We need the upper side wall of a wooden speaker case, on the right seen from the front, 2,000 a year. It leans inward 4° and fills the 301 mm between the lower side and the top board; the case is 237 mm deep here. Measure from its outer lower edge at mid-depth. Dowels of 6 × 25 mm join it to the boards below and above, 9.5 mm in from the outer edge, at mid-depth and 85 mm either way. Another joins the front frame, 30 mm up and 9.5 mm in. Fittings on the inner face take 3.5 mm screws: a door keeper 89.5 mm behind mid-depth, at 12 and 32 mm up the slope, and clips and a rest at 20, 110 and 235 mm up, each 10 mm ahead of and 30 mm behind mid-depth. The wall carries 525 N when the case is jerked up by its handle, and is covered outside.

The wall must locate its neighbours, hold screws and carry 525 N in tension. I make it from 18 mm plywood, sawn to a plain parallelogram section with both ends horizontal, then drilled in a jig. The end joint is 237 × 18 = 4,266 mm², so 525 N puts only 0.12 MPa on the glue.

The dowel holes in its ends run vertically and don't follow the slope. The opposite wall leans the other way, and only parallel holes let the top board go straight down onto both. Over 13 mm of depth the wall drifts just 0.9 mm from the hole, so the dowel stays well inside the wood. Two holes 13 mm deep leave a 25 mm dowel 1 mm of room for glue.

The eight screw pilots are 2.5 mm in diameter and square to the inner face. They stop at 14 mm, which leaves 4 mm of wood under the covering.

The part in CadQuery (millimetres):

```python
"""Catch side."""

from math import cos, radians, sin, tan
import cadquery as cq

HALF = 220
UP = 323
TAPER = 4
DEPTH = 270
WALL = 18
TOP_T = 22
DOOR_T = 15
SIN, COS, TAN = (f(radians(TAPER)) for f in (sin, cos, tan))
SHELL = DEPTH - WALL - DOOR_T
UPPER = UP - TOP_T
DOWEL_D = 6
DOWEL_HOLE = 13
DOWEL_IN = 9.5
DOWEL_YS = (-85, 0, 85)
FRONT_DOWEL_V = 30
PILOT = {2.2: 1.6, 3.5: 2.5, 4.2: 3}
CATCH_AT = 22
CATCH_GRIP = 6
KEEPER_T = 2
KEEPER_SCREW = 25
KEEPER_PITCH = 20
CLIP_ATS = (110, 235)
CLIP_Y = 10
CLIP_PITCH = 40
REST_AT = 20


def half(v, inset=0):
    """Half the case's width at the height v."""
    return HALF - abs(v) * TAN - inset / COS


def leaned(out, along):
    """x and v of a point measured out from, and up along, the upper right side."""
    return HALF + out * COS - along * SIN, out * SIN + along * COS


KEEPER_Y = SHELL / 2 - CATCH_GRIP + KEEPER_T
CLIP_YS = [CLIP_Y + s * CLIP_PITCH / 2 for s in (-1, 1)]


def side_holes(v):
    up = 1 if v > 0 else -1
    return [((half(z) - HALF - DOWEL_IN, y, z), (0, 0, way), DOWEL_D, DOWEL_HOLE) for z, way in ((0, up), (v, -up)) for y in DOWEL_YS]


def upper_side_holes(front):
    return side_holes(UPPER) + [((half(FRONT_DOWEL_V) - HALF - DOWEL_IN, front * SHELL / 2, FRONT_DOWEL_V), (0, -front, 0), DOWEL_D, DOWEL_HOLE)]


def wall_pilot(y, along):
    x, v = leaned(-WALL, along)
    return (x - HALF, y, v), (COS, 0, SIN), PILOT[3.5], 14


CATCH_SIDE_HOLES = upper_side_holes(-1) + [wall_pilot(KEEPER_Y - KEEPER_SCREW, CATCH_AT + s * KEEPER_PITCH / 2) for s in (-1, 1)] + [
    wall_pilot(y, along) for along in (REST_AT, *CLIP_ATS) for y in CLIP_YS]


def jig(body, holes):
    for at, way, d, depth in holes:
        body = body.cut(cq.Workplane(cq.Plane(origin=at, normal=way)).circle(d / 2).extrude(depth))
    return body


v = UPPER
holes = CATCH_SIDE_HOLES

lean, wide = half(v) - HALF, WALL / COS
side = (
    cq.Workplane("XZ")
    .polyline([(0, 0), (lean, v), (lean - wide, v), (-wide, 0)])
    .close()
    .extrude(SHELL / 2, both=True)
)

result = jig(side, holes)
```
